If a chiller's coolant tank empties inside the cabinet, all 32 l must stay on the deck. We want a rim round that deck, in two identical pieces per cabinet, so 80 pieces a year.

Take the deck's centre as datum. The deck is a flat steel plate, 1023 mm long in x and 718 mm wide in y. Its corners are notched away beyond x = ±496.5 and y = ±344 mm, round posts whose inner faces are at x = ±501.5 mm. At the rear, a lip drops leaks from the hose couplings at x = −483 mm, and these must land inside.

Equipment on the deck takes up about a seventh of the room within the rim. The compressor and pump are slid in over it, so keep it low. It carries no load beyond the liquid, a perfluoropolyether that may arrive at −20 to +80 °C.

Height follows from the spill. Inside the rim the floor is 988 × 714 mm, and six sevenths of it is free. At 60 mm that holds 0.988 × 0.714 × 60 × 6/7 = 36 l, against 32 l. At 50 mm it would hold 30 l and overflow.

Each piece is an L of 2 mm mild steel sheet, laser cut and bent once to an inside radius of 2 mm. It forms one side, 992 mm long, and one end, 716 mm long. Turned half round, a second L closes the ring: each end butts against the inside of the other's side. Only two upright corner seams remain, besides the seam along the deck.

Its outer length leaves 5.5 mm to the posts and keeps the rim 0.5 mm inside the deck's notches. The rear end stands about 11 mm behind the line where the lip drips.

Mild steel can be seal welded to the deck, and is powder coated with it.

The part in FreeCAD (millimetres):

```python
"""Pan rim. One side and one end; two of them are seal welded to the deck and to each other."""

import FreeCAD as App
import Part
from FreeCAD import Vector

UP = Vector(0, 0, 1)
PAN_L, PAN_W, PAN_H, PAN_T = 992, 718, 60, 2  # the rim that makes the deck a pan of 36 l, with the equipment in it


def folded(thickness, start, corner, end):
    """The section of a sheet whose middle runs through the square corner, bent to an inside radius of one thickness."""
    a = (start - corner).normalize()
    b = (end - corner).normalize()
    diagonal = (a + b).normalize()
    centre = corner + (a + b) * (1.5 * thickness)
    half = thickness / 2
    inside, outside = thickness, 2 * thickness

    edges = [
        Part.LineSegment(start - b * half, centre - b * outside),
        Part.Arc(centre - b * outside, centre - diagonal * outside, centre - a * outside),
        Part.LineSegment(centre - a * outside, end - a * half),
        Part.LineSegment(end - a * half, end + a * half),
        Part.LineSegment(end + a * half, centre - a * inside),
        Part.Arc(centre - a * inside, centre - diagonal * inside, centre - b * inside),
        Part.LineSegment(centre - b * inside, start + b * half),
        Part.LineSegment(start + b * half, start - b * half),
    ]
    return Part.Face(Part.Wire([e.toShape() for e in edges]))


x, y = (PAN_L - PAN_T) / 2, (PAN_W - PAN_T) / 2
section = folded(PAN_T, Vector(-PAN_L / 2, -y, 0), Vector(x, -y, 0), Vector(x, PAN_W / 2 - PAN_T, 0))
rim = section.extrude(UP * PAN_H)

result = rim
Part.show(result)
```
